The spray pump of a crop-spraying drone, 0.43 kg with its flow meter, has to hang between two landing legs, on 3,000 machines a year. Taking the pump's lower end on the midline between the legs as datum, with y up the legs, the pump's feet have M4 threads at (±31, 28) and (±31, 84) and lie in one plane with the outer faces of two tube clamps, 44 mm wide and 24 mm high, centred at (±55, 56) with M5 screws 16 mm to each side of their middle. The pump's outlet, 16 mm across, stands out through that plane at (-16, 102), and the mounting sees the pump's pulsation, 2 g landings and spray.

Feet and clamps already lie in one plane, so a flat plate joins them without a bend. At 3,000 a year I laser-cut it from 2 mm 5052-H32 and anodise it. A 2 g landing adds only 0.43 × 9.81 × 2 = 8 N, so stiffness against the pump's pulsation matters more than strength, and the plate bears on nearly the full face of both clamps for that.

It is 154 mm wide, out to the clamps' far edges. The ends are only as high as the clamps, 24 mm, and the middle widens to run from y = 19 to 93 and carry all four feet. The top edge stops there because the outlet's rim begins at y = 94.

Four 5.5 mm holes in a row take the clamp screws, and four of 4.5 mm the pump's. Between the feet nothing is fastened, so a window of 36 × 40 mm with 8 mm corners saves about 7 g. The outer corners are rounded to 5 mm, since hands and hoses pass there.

CAD program (build123d, mm):

```python
"""Pump plate. Across the right legs; x along the skid, y up from the pump's lower end."""

from build123d import *

CLEAR = {3: 3.4, 4: 4.5, 5: 5.5, 6: 6.6}  # clearance holes
PLATE_T = 2
LEG_Y = 55
CLAMP_W = 44
CLAMP_L = 24
CLAMP_SCREW = 16
PUMP_CLAMP_S = 196
PUMP_S = 140
PUMP_SCREWS = [(y, s) for y in (-31, 31) for s in (28, 84)]


def outline(points, plane=Plane.XY, corner=0):
    """A closed outline on a plane, with its corners rounded."""
    with BuildSketch(plane) as sketch:
        area = sum(a[0] * b[1] - a[1] * b[0] for a, b in zip(points, [*points[1:], points[0]]))
        Polygon(*(points if area > 0 else points[::-1]), align=None)
        if corner:
            fillet(sketch.vertices(), corner)
    return sketch.sketch


def panel(width, height, corner, plane=Plane.XY, at=(0, 0)):
    with BuildSketch(plane) as sketch:
        with Locations(at):
            RectangleRounded(width, height, corner)
    return sketch.sketch


def discs(d, places=((0, 0),), plane=Plane.XY):
    with BuildSketch(plane) as sketch:
        with Locations(*places):
            Circle(d / 2)
    return sketch.sketch


def both_sides(half):
    """A plan from its right half."""
    return [*half, *((-x, y) for x, y in half[::-1] if x)]


w, s = LEG_Y + CLAMP_W / 2, PUMP_CLAMP_S - PUMP_S
with BuildPart() as plate:
    extrude(outline(both_sides([(38, 19), (38, 32), (w, s - CLAMP_L / 2), (w, s + CLAMP_L / 2), (38, 93)]), corner=5), PLATE_T)
    extrude(discs(CLEAR[5], [(y + k, s) for y in (-LEG_Y, LEG_Y) for k in (-CLAMP_SCREW, CLAMP_SCREW)]), PLATE_T, mode=Mode.SUBTRACT)
    extrude(discs(CLEAR[4], PUMP_SCREWS), PLATE_T, mode=Mode.SUBTRACT)
    extrude(panel(36, 40, 8, at=(0, s)), PLATE_T, mode=Mode.SUBTRACT)

result = plate.part
```
